Wires run in the open channel of a drone's folding arm. This part closes the channel and also makes the arm click into its folded and open positions.

Datum: arm's pivot, arm's underside z = 0, y along the arm, +x outboard when folded. All in mm.
- Channel: floor z 1.4, top z 7.2; walls at x –1.7 and 4.7 up to y 10, widening to –2.6 and 5.6 at y 30.
- Arm's hub 8.4 across at the pivot; a light rim of radius 10.2 round y 41.5.
- Boss in the arm at (0, 22), top z 2.5, with a 2.1 hole for a 1.7 x 4.5 tapping screw from below, its head seated at z 1.4.
- Slot in the floor, 3.3 wide, y 4.3 to 7.2. Under it the fixed plate, top z –0.1, has two radial V-grooves with 45° flanks down to z –1.3, one for each position. The open one lies 0.85 past the arm's stop, so that the wedge keeps pressing the arm against it.
- Leaving a groove should take 0.1 to 0.2 N m by hand, for thousands of folds.
- Three wires 1.0 thick and one of 0.6 pass beneath, between x 2.6 and 4.7 and up to z 4.7.
- Near the pivot the frame's ear lies over the arm, its underside at z 7.45.
- 100,000 a year.

A cover that is also a spring must flex thousands of times and slide on plastic. Acetal does both, and one moulding replaces a cover, a spring and a ball.

A screw from below holds it at y = 22. From there a leaf runs to the hub, 2.4 mm thick at the root and 1.2 mm at the tip, so that it bends along its whole length. At the tip a post passes through the slot and ends in a 45° wedge, 1.3 mm high.

The leaf's stiffness is about 14 N/mm. Riding out of a groove lifts it 1.2 mm, or 17 N. At 6.1 mm from the pivot that gives 0.10 N m before friction. The root sees 17 x 14/(6.8 x 2.4²/6) = 36 MPa, against a yield of about 65. But the boss meets the leaf's underside, which is stretched. In a sharp corner, even with a tool's usual 0.2 mm radius, the stress there would double to 72 MPa, past yield. So that corner has a 0.5 mm radius on the side toward the tip, which brings it to about 1.5 x 36 = 54 MPa. The radius stops at the boss's sides, since all round it would overrun the leaf's edge.

The lifted tip tries to tip the cover about its screw. A foot at y = 28 takes that on the channel's floor with 17 x 15.9/6 = 45 N. On the foot's side of the boss the cover sees 45 x 4.2/(7.1 x 2.4²/6) = 28 MPa; even doubled, that stays below yield, so the corner there is left sharp. A side notch keeps the gate's stub off the channel wall.

The part in build123d (millimetres):

```python
"""Front left arm cover."""

import functools
import math
from build123d import *

DRAFT = 1.0
GAP = 0.15  # between mouldings that meet at a seam
SHORT_SCREW = 4.5
PILOT_D = 1.35
BOSS_D = 3.8
TIP_ROOM = 0.6  # pilot hole beyond a screw's tip
FRONT_ARM = (37, -53.5, 28.5, 41.5, 6.5)  # the fourth value is the length from the pivot to the motor; the cover uses no other
ARM_H, ARM_FLOOR, BEAM_X = 7.2, 1.4, (-4, 7)
BEAM_WALLS = [(10, 2.3), (30, 1.4)]  # distance from the pivot, and the walls' thickness there: they grow with the moment of a landing
KNUCKLE_R = 8.2
DETENT_Y, DETENT_W, DETENT_H, DETENT_FLANK = (5.2, 7.0), 3.1, 1.3, 45  # the wedge on the arm's cover: about 0.2 N m to leave a groove
COVER_T, COVER_TAPER, COVER_FOOT_Y = 2.4, (20, 1.2), 28  # the cover is the detent's leaf spring: where it starts to thin and by how much
COVER_SCREW, COVER_SEAT, COVER_NOTCH, COVER_PLAY = (0, 22), 1.1, 0.6, 0.25  # the notch keeps the gate's stub off the channel's wall
COVER_ROOT_R = 0.5  # between the boss and the leaf's stretched underside
RING_R = (9.1, 10.2)


def outline(*corners):
    """A face on XY through corners (x, y) or (x, y, radius)."""
    edges, joints = [], []
    for before, corner, after in zip(corners[-1:] + corners[:-1], corners, corners[1:] + corners[:1]):
        p = Vector(*corner[:2])
        if len(corner) < 3 or not corner[2]:
            joints.append((p, p))
            continue
        a, b = (Vector(*before[:2]) - p).normalized(), (Vector(*after[:2]) - p).normalized()
        half = math.radians(a.get_angle(b)) / 2
        run = corner[2] / math.tan(half)
        middle = p + (a + b).normalized() * corner[2] * (1 / math.sin(half) - 1)
        joints.append((p + a * run, p + b * run))
        edges.append(Edge.make_three_point_arc(p + a * run, middle, p + b * run))
    edges += [Edge.make_line(u[1], v[0]) for u, v in zip(joints, joints[1:] + joints[:1])]
    return upward(Face(Wire(edges)))


def upward(face):
    """The face with its outline running anticlockwise, so that it is drawn toward +z."""
    return face if face.normal_at().Z > 0 else Face(Wire([e.reversed(reconstruct=True) for e in reversed(face.outer_wire().order_edges())]))


def symmetric(half):
    """The corners of an outline from those of its +x half."""
    return [*half, *[(-c[0], *c[1:]) for c in reversed(half) if c[0]]]


def rectangle(x0, x1, y0, y1, r=0):
    return outline((x0, y0, r), (x1, y0, r), (x1, y1, r), (x0, y1, r))


def prism(face, z0, z1, draft=0.0):
    """The face, lying at z0, drawn to z1; it narrows on the way by the draft."""
    way = Vector(0, 0, abs(z1 - z0))
    solid = Solid.extrude_taper(face, way, draft) if draft else Solid.extrude(face, way)
    return (solid if z1 > z0 else solid.mirror(Plane.XY)).translate((0, 0, z0))


def block(x0, x1, y0, y1, z0, z1, draft=0.0, r=0):
    return prism(rectangle(x0, x1, y0, y1, r), z0, z1, draft)


def peg(x, y, d, z0, z1, draft=0.0):
    """A round boss or hole that is d across at z0 and narrows toward z1."""
    at = Plane((x, y, z0), x_dir=(1, 0, 0), z_dir=(0, 0, math.copysign(1, z1 - z0)))
    height = abs(z1 - z0)
    return Solid.make_cone(d / 2, d / 2 - height * slope(draft), height, at) if draft else Solid.make_cylinder(d / 2, height, at)


def slope(degrees):
    return math.tan(math.radians(degrees))


def pilot(x, y, z, depth):
    """The hole for a tapping screw that enters at z and goes so far up, or down if negative."""
    return peg(x, y, PILOT_D, z, z + depth + math.copysign(TIP_ROOM, depth))


FRONT_VIEW = Plane((0, 0, 0), x_dir=(1, 0, 0), z_dir=(0, -1, 0))  # sketch (x, z), drawn toward -y
SIDE_VIEW = Plane((0, 0, 0), x_dir=(0, 1, 0), z_dir=(1, 0, 0))  # sketch (y, z), drawn toward +x


def detent_wedge(y0, y1, play=0.0):
    """Its ridge runs along the arm, under the arm's underside."""
    half = DETENT_W / 2 + play
    return FRONT_VIEW * prism(outline(*symmetric([(half - (DETENT_H + play) / slope(DETENT_FLANK), -DETENT_H - play), (half, 0)])), -y1, -y0)


def channel_plan(length, inset=0.0):
    """Between the beam's walls."""
    stations = [(0, BEAM_WALLS[0][1]), *BEAM_WALLS, (length, BEAM_WALLS[-1][1])]
    return outline(*[(BEAM_X[1] - wall - inset, y) for y, wall in stations], *[(BEAM_X[0] + wall + inset, y) for y, wall in reversed(stations)])


COVER_GATE_X = BEAM_X[0] + BEAM_WALLS[-1][1] + COVER_PLAY + COVER_NOTCH
COVER_UNDER, COVER_END_R = ARM_H - COVER_T, RING_R[1] + GAP


@functools.cache
def arm_cover(arm):
    """It lies between the channel's walls on its boss and its foot; its free end carries the detent's wedge."""
    length, half, tip = arm[3], DETENT_W / 2, DETENT_Y[0]
    with BuildPart() as cover:
        with BuildSketch(Plane.XY.offset(COVER_UNDER)):
            add(channel_plan(length, COVER_PLAY))
            Circle(KNUCKLE_R - 0.8, mode=Mode.SUBTRACT)
            add(rectangle(-half, half, tip, length / 2))
            with Locations((0, length)):
                Circle(COVER_END_R, mode=Mode.SUBTRACT)
            add(rectangle(BEAM_X[0], COVER_GATE_X, COVER_FOOT_Y - 1.8, COVER_FOOT_Y + 1.8, 0.3), mode=Mode.SUBTRACT)
        extrude(amount=COVER_T)
        start, fall = COVER_TAPER
        add(SIDE_VIEW * prism(outline((start, ARM_H), (tip, ARM_H - fall), (tip, ARM_H + 1), (start, ARM_H + 1)), *BEAM_X), mode=Mode.SUBTRACT)
        # wedge, boss and foot
        add([block(-half, half, *DETENT_Y, 0, COVER_UNDER), detent_wedge(*DETENT_Y)])
        add([peg(*COVER_SCREW, BOSS_D - 0.2, ARM_FLOOR + COVER_SEAT, COVER_UNDER, -0.5), block(-1.5, 2, COVER_FOOT_Y - 0.7, COVER_FOOT_Y + 0.7, COVER_UNDER, ARM_FLOOR, DRAFT)])
        # the radius at the leaf's root, toward the tip; it stops at the boss's sides, close to the leaf's edge
        x, y = COVER_SCREW
        front, low, side = y - BOSS_D / 2, COVER_UNDER - COVER_ROOT_R - 0.1, BOSS_D / 2 - 0.2
        root = outline((front - 1, COVER_UNDER), (front, COVER_UNDER, COVER_ROOT_R), (front, low), (y, low), (y, COVER_UNDER + 0.5), (front - 1, COVER_UNDER + 0.5))
        add(SIDE_VIEW * prism(root, x - side, x + side))
        add(pilot(*COVER_SCREW, ARM_FLOOR + COVER_SEAT, SHORT_SCREW - COVER_SEAT), mode=Mode.SUBTRACT)
    return cover.part


result = arm_cover(FRONT_ARM)
```
